The lower floor of a small camera drone ties four motor arms together and carries the nose. Datum: frame centre, x to starboard, y forward.

- The arms lie on top. M3 screws from below hold them at (±22, ±20.5), (±15.25, ±15.25) and (±10, ±10).
- The four outermost screws bear on washers 9 mm across, which need full support.
- Each motor lifts with 16 N, 100 mm beyond its outermost screw: 1.6 N·m.
- Two posts, 5 mm across flats, stand at (±12.25, 29.5).
- Two camera side frames, 5 mm thick, stand at x ±13.5, with M3 screws at y 63 and 76.
- A soft bumper wraps the front edge, which must lie between y 80 and 84.
- Nothing is needed behind y -30.
- As light as the loads allow; used on wet grass.
- 1,500 a year.

The plate is flat and has to be light and stiff, so it is routed from 2.5 mm carbon-fibre epoxy sheet, which needs no mould and does not rust.

The outline follows the load. Four lobes reach out under the outermost screws and keep at least 6.5 mm from screw axis to edge, so the 9 mm washers bear fully. Between the lobes the edge draws in. Ahead of the arms a narrow tongue, about 34 mm wide at the nose, carries the posts and side frames. The plate ends just behind the rear lobes.

Four windows on or beside the centre line take out material between the screw rows. All 18 holes are 3.2 mm, so one drill size does them all and M3 screws pass freely. Both faces have a 0.4 mm chamfer round the outline, which takes off the sharp edge where laminate starts to split. The nose is slightly crowned, with 3.5 mm corners for the bumper to follow.

The model, in CadQuery:

```python
"""Front plate."""

import math

import cadquery as cq

PLATE_T = 2.5
EDGE_CHAMFER = 0.4
M3_CLEAR = 3.2
CLAMP = (22, 20.5)
LONG_POST_AT = (12.25, 29.5)
CAGE_X = 13.5
CAGE_FOOT_SCREW = 63
BUMPER_SCREW = 76
BAY_LARGE = 30.5
BAY_SMALL = 20
FRONT_NOSE = [(0, 82.7, 20), (17.1, 80.6, 3.5)]
FRONT_OUTLINE = FRONT_NOSE + [(17.1, 60, 6), (15.7, 55.5, 12), (15.7, 39.5, 22), (33, 20.5, 6.5), (15.8, 4.8, 4), (31.7, -23.5, 6),
                              (20, -28.5, 5), (7, -19.5, 6)]
FRONT_WINDOWS = [
    [(4, 31.8, 1.2), (9.6, 37.8, 3), (9.6, 57, 1.1), (4, 45.5, 4)],
    [(0, 73.5, 3), (6.5, 66.5, 3), (0, 52, 2)],
    [(0, 26.5, 1.5), (6.3, 21.3, 1.5), (0, 15, 1.5)],
]


def pairs(*places):
    """Starboard places with their twins to port."""
    return [(side * x, y) for x, y in places for side in (1, -1)]


def square(pitch, y=0):
    return pairs((pitch / 2, y + pitch / 2), (pitch / 2, y - pitch / 2))


CLAMPS = pairs(CLAMP, (CLAMP[0], -CLAMP[1]))
CAGE_FEET = pairs((CAGE_X, CAGE_FOOT_SCREW))
BUMPER_HOLES = pairs((CAGE_X, BUMPER_SCREW))
LONG_POSTS = pairs(LONG_POST_AT)
STACK_PLACES = square(BAY_LARGE) + square(BAY_SMALL)
FRONT_HOLES = {M3_CLEAR: CLAMPS + STACK_PLACES + LONG_POSTS + CAGE_FEET + BUMPER_HOLES}


def rounded(corners):
    """A closed outline through corners (x, y, radius)."""
    outline = cq.Workplane("XY")
    points = [cq.Vector(x, y) for x, y, _ in corners]
    for i, (_, _, r) in enumerate(corners):
        corner = points[i]
        before = (points[i - 1] - corner).normalized()
        after = (points[(i + 1) % len(points)] - corner).normalized()
        half_angle = before.getAngle(after) / 2
        reach = r / math.tan(half_angle)
        start = corner + before * reach
        middle = corner + (before + after).normalized() * (r / math.sin(half_angle) - r)
        end = corner + after * reach
        outline = outline.lineTo(start.x, start.y) if i else outline.moveTo(start.x, start.y)
        outline = outline.threePointArc((middle.x, middle.y), (end.x, end.y))
    return outline.close()


def whole(half):
    """The corners of a symmetric outline from its starboard half."""
    return half + [(-x, y, r) for x, y, r in reversed(half) if x]


def window_corners(halves):
    """One window where the half starts on the centre line, else one on each side."""
    outlines = []
    for half in halves:
        outlines += [whole(half)] if half[0][0] == 0 else [half, [(-x, y, r) for x, y, r in half]]
    return outlines


plate = rounded(whole(FRONT_OUTLINE)).extrude(PLATE_T).faces("|Z").edges().chamfer(EDGE_CHAMFER)
for corners in window_corners(FRONT_WINDOWS):
    plate = plate.cut(rounded(corners).extrude(PLATE_T))
for d, places in FRONT_HOLES.items():
    plate = plate.cut(cq.Workplane("XY").pushPoints(places).circle(d / 2).extrude(PLATE_T))

result = plate
```
